Rear section of the lift-off canopy over a drone's hydrogen cylinder. x from the centre line, y aft from midway between the rotors, z above ground.

- Joins the forward section at y 2, where the roof is at z 561, by bonding over a strip beneath.
- Stands on two posts at x ±139.2, y 146, z 484, each with an M3 thread.
- Cylinder and buckles reach z 524. A vent pipe, 8 mm, rises at x 0, y 228 to z 557.
- A control panel 140 mm wide stands at y 284 to 286, up to z 495. The canopy must lift straight off past it.
- A pod sits on the roof, which rises aft at 8.4°. Two of its three screws pass through this section, 48 mm each side and 55 mm behind the roof's break at y 2; the third is in the forward section.
- Leaked hydrogen must escape upward into the pod.
- Handling loads only. 20 a year, painted gloss.

Twenty faceted shells a year don't repay a mould, so I print this in PA12, then paint it. The wall is 1.6 mm, and the folds between flat facets stiffen it.

The roof climbs behind the break, so leaked gas collects toward the pod. Three slots of 66 × 14 mm let it through there, between the pod's two rear screws.

Two 12 mm bosses drop from the shoulders to the posts. They are 15 mm high, so an M3 × 20 screw has 5 mm in the post, and its head stays within reach from above.

The rear face has a notch 142 mm wide, 1 mm clear of the control panel on each side. The vent pipe gets a 14 mm hole, 3 mm clear all round. With both open in the lifting direction, the canopy comes off without disconnecting gas or buttons.

CAD program (FreeCAD, mm):

```python
"""Tail canopy."""

import math
import FreeCAD as App
import Part
from FreeCAD import Vector

HALF = 144
WALL = 0.8
BAR = 8
INNER = HALF - WALL
POST_X = INNER - BAR / 2
CANOPY_YS = (-227, 146)
CANOPY_SEAT = 484
CANOPY_BOSS_TOPS = (490, 499)
M3_HOLE = 3.4
TANK_L = 457
TANK_FRONT = -245
RELIEF = (0, -35, 16)
VENT_D = 8
VENT_TOP = 557
TANK_END = TANK_FRONT + TANK_L
VENT_Y = TANK_END + RELIEF[2]
CANOPY_WALL = 1.6
TAIL_Y = 286
TAIL_HALF = 70
TAIL_TOP = 495
ROOF_Z, ROOF_BREAK, ROOF_END = 561, 2, (97, 575)
CANOPY = {
    "tip0": (0, -439, 338), "tip": (23, -439, 338), "beak": (54, -426, 367), "crease": (57, -409, 410), "rib": (41, -398, 437),
    "bridge0": (0, -405, 434), "bridge": (20, -401, 437), "screen": (46, -333, 513), "lintel": (21, -312, 536), "lintel0": (0, -312, 536),
    "sill0": (0, -385, 439), "sill": (15, -385, 439), "well": (37, -326, 505), "head": (17, -309, 524), "head0": (0, -309, 524),
    "ridge0": (0, -283, 548), "ridge": (18, -283, 548), "brow": (68, -294, 527), "nook": (99, -312, 484), "ledge": (145, -342, 480),
    "temple": (188, -326, 478), "jowl": (188, -334, 400), "cheek": (149, -394, 386), "jaw": (100, -402, 330), "chin": (78, -400, 267), "chin0": (0, -400, 267),
    "throat0": (0, -379, 267), "throat": (78, -379, 267), "gill": (100, -379, 330), "neck": (147, -379, 378), "nape": (147, -334, 396),
    "prow0": (0, -153, ROOF_Z), "prow": (22, -153, ROOF_Z), "waist": (31, -62, ROOF_Z), "hip": (62, -45, ROOF_Z), "beam": (78, -13, ROOF_Z),
    "roof0": (0, ROOF_BREAK, ROOF_Z), "roof": (78, ROOF_BREAK, ROOF_Z), "crown": (91, ROOF_BREAK, 555),
    "step1": (77, -237, 531), "step2": (100, -137, 528), "step3": (122, -101, 520), "step4": (144, -71, 519),
    "foot1": (100, -238, 489), "foot2": (124, -143, 491), "foot3": (150, -73, 497), "foot4": (130, ROOF_BREAK, 508), "foot5": (112, 94, 503), "foot6": (81, 285, 500), "foot0": (0, 285, 500),
    "edge1": (180, -194, 490), "edge2": (159, -73, 493), "edge3": (154, ROOF_BREAK, 486), "edge4": (172, 150, 489), "edge5": (187, 188, 497), "edge6": (155, 274, 497),
    "hem1": (188, -320, 466), "hem2": (180, -194, 468), "hem3": (159, -80, 468), "hem4": (158, -64, 436), "hem5": (154, ROOF_BREAK, 436),
    "hem6": (172, 150, 436), "hem7": (187, 188, 443), "hem8": (155, 278, 429), "hem9": (81, 286, 429), "hem0": (0, 286, 429),
    "eave0": (0, *ROOF_END), "eave": (70, *ROOF_END), "hump": (86, 92, 563), "back0": (0, 170, 574), "back": (42, 170, 572), "loin": (76, 185, 552),
    "tail0": (0, 294, 535), "tail": (59, 291, 532), "shelf": (160, 160, 498),
}
NOSE = ("tip0 tip bridge bridge0", "tip beak rib bridge", "beak crease rib", "bridge rib screen", "rib brow screen", "screen brow ridge lintel", "lintel0 lintel ridge ridge0",
        "crease nook brow rib", "crease ledge nook", "beak cheek ledge crease", "cheek jowl temple ledge", "nook ledge temple",
        "beak jaw cheek", "beak tip chin jaw", "tip0 chin0 chin tip", "chin0 throat0 throat chin", "chin throat gill jaw", "jaw gill neck cheek", "cheek neck nape jowl",
        "bridge0 bridge sill sill0", "bridge screen well sill", "screen lintel head well", "lintel lintel0 head0 head", "sill0 sill well head head0")
HOOD = ("ridge0 ridge prow prow0", "ridge brow step1 prow", "prow step1 step2 waist", "waist step2 step3 hip", "hip step3 step4 beam", "beam step4 crown roof",
        "waist roof0 prow0 prow", "waist hip beam roof roof0", "brow nook foot1 step1", "step1 foot1 foot2 step2", "foot2 foot3 step3 step2", "step3 foot3 step4",
        "foot1 nook temple edge1", "foot2 foot1 edge1 edge2 foot3", "step4 foot4 crown", "foot4 step4 foot3", "foot3 edge2 edge3 foot4",
        "temple hem1 hem2 edge1", "edge1 hem2 hem3 edge2", "edge2 hem3 hem4 hem5 edge3")
TAIL = ("roof0 roof eave eave0", "roof crown hump eave", "crown foot4 foot5 hump", "eave0 eave back back0", "eave hump loin back", "back loin tail", "back0 back tail tail0",
        "hump foot5 loin", "loin foot5 foot6 tail", "tail0 tail foot6 foot0", "foot4 edge3 edge4 shelf foot5", "shelf edge4 edge5", "shelf edge5 edge6 foot6 foot5",
        "edge3 hem5 hem6 edge4", "edge4 hem6 hem7 edge5", "edge5 hem7 hem8 edge6", "edge6 hem8 hem9 foot6", "foot6 hem9 hem0 foot0")
SIDES = (1, -1)
REAR_ROOF = App.Placement(Vector(0, ROOF_BREAK, ROOF_Z),
                          App.Rotation(Vector(1, 0, 0), math.degrees(math.atan2(ROOF_END[1] - ROOF_Z, ROOF_END[0] - ROOF_BREAK))))
TOP_POD_SEATS = tuple(REAR_ROOF * App.Placement(Vector(x, 55, 0), App.Rotation()) for x in (48, -48))


def both(points):
    """The points, and their mirror images in x."""
    return [(side * x, *rest) for side in SIDES for x, *rest in points]


def triangles(corners, facets):
    """The facets as triangles, with the right half."""
    half = [(corners[f[0]], corners[a], corners[b]) for f in map(str.split, facets) for a, b in zip(f[1:], f[2:])]
    return half + [tuple((-x, y, z) for x, y, z in t[::-1]) for t in half]


def inward(mesh):
    """For each corner, the step that sinks the facets round it by one millimetre."""
    meeting = {}
    for t in mesh:
        for k in range(3):
            a, b = Vector(*t[k - 2]) - Vector(*t[k]), Vector(*t[k - 1]) - Vector(*t[k])
            normal = a.cross(b)
            normal.normalize()
            meeting.setdefault(t[k], []).append((normal, a.getAngle(b)))
    steps = {}
    for corner, normals in meeting.items():
        mean = sum((n * w for n, w in normals), Vector())
        u, v, w = (sum((n * (n.dot(e) * angle) for n, angle in normals), e * 0.05) for e in (Vector(1, 0, 0), Vector(0, 1, 0), Vector(0, 0, 1)))
        step = Vector(mean.dot(v.cross(w)), mean.dot(w.cross(u)), mean.dot(u.cross(v))) * (1 / u.dot(v.cross(w)))
        steps[corner] = step * (-1 / max(min(step.dot(n) for n, _ in normals), 0.7))
    return steps


def skin(mesh, steps, outer, inner):
    """The wall that lies between two depths under the facets."""
    at = lambda corner, depth: Vector(*corner) + steps[corner] * depth
    edges = [(t[k - 1], t[k]) for t in mesh for k in range(3)]
    faces = [[at(c, outer) for c in t] for t in mesh] + [[at(c, inner) for c in t[::-1]] for t in mesh]
    for a, b in (sorted(e) for e in edges if e[::-1] not in edges):
        faces += [[at(a, outer), at(b, outer), at(b, inner)], [at(a, outer), at(b, inner), at(a, inner)]]
    return Part.makeSolid(Part.makeShell([Part.Face(Part.makePolygon(f + [f[0]])) for f in faces]))


def canopy_steps():
    return inward(triangles(CANOPY, NOSE + HOOD + TAIL))


def canopy_wall(facets, outer=0.0, inner=CANOPY_WALL):
    return skin(triangles(CANOPY, facets), canopy_steps(), outer, inner)


def canopy_bosses(k):
    """Two bosses that stand on the canopy posts."""
    return [Part.makeCylinder(6, CANOPY_BOSS_TOPS[k] - CANOPY_SEAT, Vector(*p))
            for p in both([(POST_X, CANOPY_YS[k], CANOPY_SEAT)])]


def slot(x, length, width, depth):
    """A slot along y, cut to the depth on each side of the xy plane."""
    r, s = width / 2, (length - width) / 2
    a, b = Vector(x + r, -s, -depth), Vector(x + r, s, -depth)
    c, d = Vector(x - r, s, -depth), Vector(x - r, -s, -depth)
    outline = [Part.LineSegment(a, b), Part.Arc(b, Vector(x, s + r, -depth), c),
               Part.LineSegment(c, d), Part.Arc(d, Vector(x, -s - r, -depth), a)]
    return Part.Face(Part.Wire([g.toShape() for g in outline])).extrude(Vector(0, 0, 2 * depth))


tail = canopy_wall(TAIL).multiFuse(canopy_bosses(1))
for p in both([(POST_X, CANOPY_YS[1], CANOPY_BOSS_TOPS[1])]):
    tail = tail.cut(Part.makeCylinder(4, 5, Vector(*p)))

for seat in TOP_POD_SEATS:
    pad = Part.makeCylinder(5, 3 - CANOPY_WALL / 2, Vector(0, 0, -3))
    tail = tail.fuse(pad.transformed(seat.toMatrix()))

for p in both([(POST_X, CANOPY_YS[1], CANOPY_SEAT)]):
    tail = tail.cut(Part.makeCylinder(M3_HOLE / 2, 40, Vector(*p) - Vector(0, 0, 20)))
for seat in TOP_POD_SEATS:
    hole = Part.makeCylinder(M3_HOLE / 2, 40, Vector(0, 0, -20))
    tail = tail.cut(hole.transformed(seat.toMatrix()))

# stray hydrogen rises through these into the top pod
slots_at = REAR_ROOF * App.Placement(Vector(0, 54, 0), App.Rotation())
for x in (-24, 0, 24):
    tail = tail.cut(slot(x, 66, 14, 5).transformed(slots_at.toMatrix()))

# it lifts off past the control panel and the vent pipe
tail = tail.cut(Part.makeBox(2 * TAIL_HALF + 2, 20, 80, Vector(-TAIL_HALF - 1, TAIL_Y - 10, TAIL_TOP + 1 - 80)))
tail = tail.cut(Part.makeCylinder(VENT_D / 2 + 3, 20, Vector(0, VENT_Y, VENT_TOP - 10)))

result = tail.removeSplitter()
Part.show(result)
```
